Needed: the ring that turns with a gearbox shaft inside a self-aligning bearing, 20,000 a year. It carries two rows of 20 barrel rollers and centres their cage.

From the bearing's centre:
- Shaft 75 mm m6, ring width 25 mm; shaft shoulder 4.5 mm high, fillet up to 1.5 mm
- Roller middles 52.485 mm out, on lines leaning 7° either side of the mid-plane; roller axes square to those lines
- Rollers 12 mm thick, 9 mm long, profile radius 56.5 mm, bearing within 3.6 mm of their middles; 0.015 mm gap to this ring
- Cage: a rib 1.8 mm wide on the mid-plane, bore 95.2 mm, slid on from one side

It must also:
- Stop the rollers sliding outward along their axes when the bearing is swung open
- Still let each roller in along its axis after the cage is on; cage and pocket play together lift a roller about 0.2 mm
- Take 5 kN on one roller, in oil at 100 °C

Two hollow raceways lean 7° away from a middle land. Their 58.5 mm radius is a little more than the roller's 56.5 mm, so contact starts in the middle. The land is 95 mm in diameter and about 2.2 mm wide, enough for the cage's rib. The shoulders are 95 mm too, the most that lets the cage slide over with 0.1 mm a side.

Each shoulder stands 0.15 mm beyond the roller's end and about 1.7 mm above the raceway. One 12.5 mm notch in each lets rollers through. Its floor is 0.5 mm above the raceway, more than the 0.2 mm of play, so a level roller has to be pushed past; a tipped one has less to climb. The notch starts 4.15 mm from the roller's middle, outside the track.

The ring is 100Cr6, turned from bearing tube and notched while soft. It is hardened to about 62 HRC, ground on every fitting and rolling face, and honed. Reliefs at both edges of each raceway give the wheel's corner somewhere to run out.

The model, in FreeCAD:

```python
"""Inner ring."""

import FreeCAD as App
import Part
from FreeCAD import Vector
from math import cos, radians, sin, sqrt

BORE, WIDTH = 75, 25
CORNER = 2  # clears the seats' fillets of 1.5
SPHERE_R = 58.5  # the outer raceway; the inner ones are hollowed to the same radius
CONTACT = 7
CLEARANCE = 0.06  # radial, ISO 5753 group N, set by the grade of roller chosen for each pair of rings
ROLLERS = 20  # in each row
ROLLER_D = 12
ROLLER_L = 9
SHOULDER_PLAY = 0.15
LAND_D = 95  # both shoulders; the land between the raceways is as high
SHOULDER_EDGE = 0.8
RELIEF_R, RELIEF_DEPTH = 0.5, 0.3  # run-out for the wheel at both edges of each raceway
NOTCH_D = 12.5  # one filling notch in each shoulder
NOTCH_LIP = 0.5  # its floor stands so far above the raceway: a roller is pushed past it, and can't drop out
PITCH = 360 / ROLLERS
NOTCHED = ROLLERS // 4  # the pocket of each row that faces its notch: inside the outer ring, where a fitter keeps it to swing the set
FIRST = PITCH / 4  # of each row, seen from its own side: the rows stand half a pitch apart
RACE_R = SPHERE_R - ROLLER_D - CLEARANCE / 2  # inner raceway, along the line of contact
REACH = ROLLER_L / 2 + SHOULDER_PLAY  # and out to the shoulder
NOTCH_AT = RACE_R + NOTCH_LIP + NOTCH_D / 2  # the notch's axis, along the line of contact
EDGE_X = RACE_R + SPHERE_R - sqrt(SPHERE_R**2 - (REACH - RELIEF_R) ** 2)  # the raceway's edges
RELIEF_AT = (EDGE_X + RELIEF_R - RELIEF_DEPTH, REACH - RELIEF_R)

ORIGIN = Vector(0, 0, 0)
X_AXIS, Y_AXIS, ring_axis = Vector(1, 0, 0), Vector(0, 1, 0), Vector(0, 0, 1)
c, s = cos(radians(CONTACT)), sin(radians(CONTACT))


def profile(start, middle, end):
    """Face in the XZ plane: an arc through three points, open outwards as far as a roller's diameter."""
    out = Vector(ROLLER_D, 0, 0)
    arc = Part.Arc(start, middle, end).toShape()
    sides = Part.makePolygon([end, end + out, start + out, start])
    return Part.Face(Part.Wire([arc] + sides.Edges))


def relief(x, z):
    """Face of a relief whose round end is centred on x, z."""
    return profile(
        Vector(x, 0, z - RELIEF_R),
        Vector(x - RELIEF_R, 0, z),
        Vector(x, 0, z + RELIEF_R),
    )


raceway = (
    profile(
        Vector(EDGE_X, 0, -RELIEF_AT[1]),
        Vector(RACE_R, 0, 0),
        Vector(EDGE_X, 0, RELIEF_AT[1]),
    )
    .rotated(ORIGIN, Y_AXIS, -CONTACT)  # x along the line of contact
    .revolve(ORIGIN, ring_axis, 360)
)
# the shoulder's face is square to the roller, the land's to the bore
shoulder_relief = (
    relief(*RELIEF_AT)
    .rotated(ORIGIN, Y_AXIS, -CONTACT)
    .revolve(ORIGIN, ring_axis, 360)
)
land_relief = relief(
    RELIEF_AT[0] * c + RELIEF_AT[1] * s,
    RELIEF_AT[0] * s - RELIEF_AT[1] * c,
).revolve(ORIGIN, ring_axis, 360)
groove = raceway.fuse(shoulder_relief).fuse(land_relief)

notch = (
    Part.makeCylinder(NOTCH_D / 2, ROLLER_L, Vector(NOTCH_AT, 0, RELIEF_AT[1]))
    .rotated(ORIGIN, Y_AXIS, -CONTACT)
    .rotated(ORIGIN, ring_axis, FIRST + NOTCHED * PITCH)
)


def circles(shape, radius):
    """Circular edges of the given radius."""
    return [
        e for e in shape.Edges
        if isinstance(e.Curve, Part.Circle) and abs(e.Curve.Radius - radius) < 1e-6
    ]


base = Vector(0, 0, -WIDTH / 2)
ring = Part.makeCylinder(LAND_D / 2, WIDTH, base).cut(Part.makeCylinder(BORE / 2, WIDTH, base))
ring = ring.makeFillet(CORNER, circles(ring, BORE / 2))
ring = ring.makeChamfer(SHOULDER_EDGE, circles(ring, LAND_D / 2))
ring = (
    ring.cut(groove)
    .cut(groove.mirror(ORIGIN, ring_axis))
    .cut(notch)
    .cut(notch.rotated(ORIGIN, X_AXIS, 180))
    .removeSplitter()
)

result = ring
Part.show(result)
```
